Background: a pool robot is charged through a socket in its stern wall, and this cap keeps water and dirt out while it floats.

Datum: the socket's axis on the wall's outer face; y up, z outward.

- Socket: round flange 13.8 mm across, standing 2 mm proud. The bore is 8.4 mm; a key inside begins 4 mm below the datum and the pins 4.5 mm below.
- The wall is 2.8 mm thick and has a 3.2 mm hole at (6, −13), free behind.
- The cap comes off by wet fingers, swings clear of the charging plug, and cannot be lost.
- It goes back on by a push and stays on in waves.
- Chlorine, salt, sun and years of bending.

Needed: 20,000 a year.

Sealing, gripping and a flexible tether in one piece mean rubber. Silicone stands sun and chlorine and stays soft, and it is pressed in a simple mould.

A ring-shaped plug, 9 mm across, goes into the 8.4 mm bore. Its 1.8 mm wall gives easily, so the push is light. It ends 3.5 mm behind the wall's outer face, short of key and pins.

The cap is a 30 × 20 mm block, 5 mm high, which wet fingers can hold. A 2 mm hollow underneath takes the socket's flange, so the rim lies on the wall.

A tab at the lower edge carries a 3 mm stem through the wall's hole. Its barb is 4.4 mm across with a taper, and holds once it is through. A barb that ends in its taper can't be pulled in: a taper 3.2 mm long meets the edge of the 3.2 mm hole when its tip is 1.6 mm deep, 1.2 mm short of the wall's inner face, and leaves nothing to grip from behind. So the taper runs on into a tail 2.8 mm thick and 20 mm long. Over 17 mm of it stands behind the wall when the taper meets the hole, and it is cut off once the barb is through. The cap draws out 14 mm, well past the 5.5 mm that plug and flange need, and turns aside on the stem.

CAD program (CadQuery, mm):

```python
"""Charging cap. Its tab hangs on a stem through the stern wall: the cap is drawn out as far as the barb, and swung aside."""

from math import radians, tan
import cadquery as cq

WALL = 2.8
RED_W, RED_H, RED_T, RED_TAB = 30, 20, 5, (6, -13)
TETHER_D = 3
TETHER_PULL = 14
TAIL_D, TAIL_L = 2.8, 20  # pulls the barb in through the wall, and is then cut off
SOCKET_BORE = 8.4


def slope(angle):
    return tan(radians(angle))


def pad(wide, long, r):
    """A rectangle with rounded corners."""
    return cq.Sketch().rect(wide, long).vertices().fillet(r)


(x, y), barb, r, plug = RED_TAB, -WALL - TETHER_PULL, TETHER_D / 2, SOCKET_BORE / 2 + 0.3

inset = RED_T * slope(3)
top = pad(RED_W - 2 * inset, RED_H - 2 * inset, 2 - inset)
cap = (
    cq.Workplane("XY")
    .placeSketch(pad(RED_W, RED_H, 2), top.moved(cq.Location(cq.Vector(0, 0, RED_T))))
    .loft(ruled=True)
    .faces(">Z")
    .edges()
    .fillet(1)
)

tab = cq.Workplane("XY", origin=(x, (y - 3) / 2, 0)).placeSketch(pad(8, 3 - y, 2)).extrude(2)
hollow = cq.Workplane("XY").placeSketch(pad(RED_W - 4, RED_H - 4, 2)).extrude(2)
cap = cap.union(tab).cut(hollow)

# plugs the socket
ring = (
    cq.Workplane("XZ")
    .polyline([(plug - 1.8, 2.5), (plug - 1.8, -3.5), (plug - 0.6, -3.5), (plug, -2.6), (plug, 2.5)])
    .close()
    .revolve(360, (0, 0, 0), (0, 1, 0))
)

stem = cq.Workplane("XY", origin=(x, y, 1)).circle(r).extrude(barb - 1)
head = (
    cq.Workplane("XZ", origin=(x, y, 0))
    .polyline([
        (0, barb),
        (r + 0.7, barb),
        (r + 0.7, barb - 0.8),
        (r + 0.7 - 3.2 * slope(20), barb - 4),
        (0, barb - 4),
    ])
    .close()
    .revolve(360, (0, 0, 0), (0, 1, 0))
)
# the tail leaves the taper 3 mm behind the barb's shoulder
tail = cq.Workplane("XY", origin=(x, y, barb - 2)).circle(TAIL_D / 2).extrude(-1 - TAIL_L)

result = cap.union(ring).union(stem).union(head).union(tail)
```
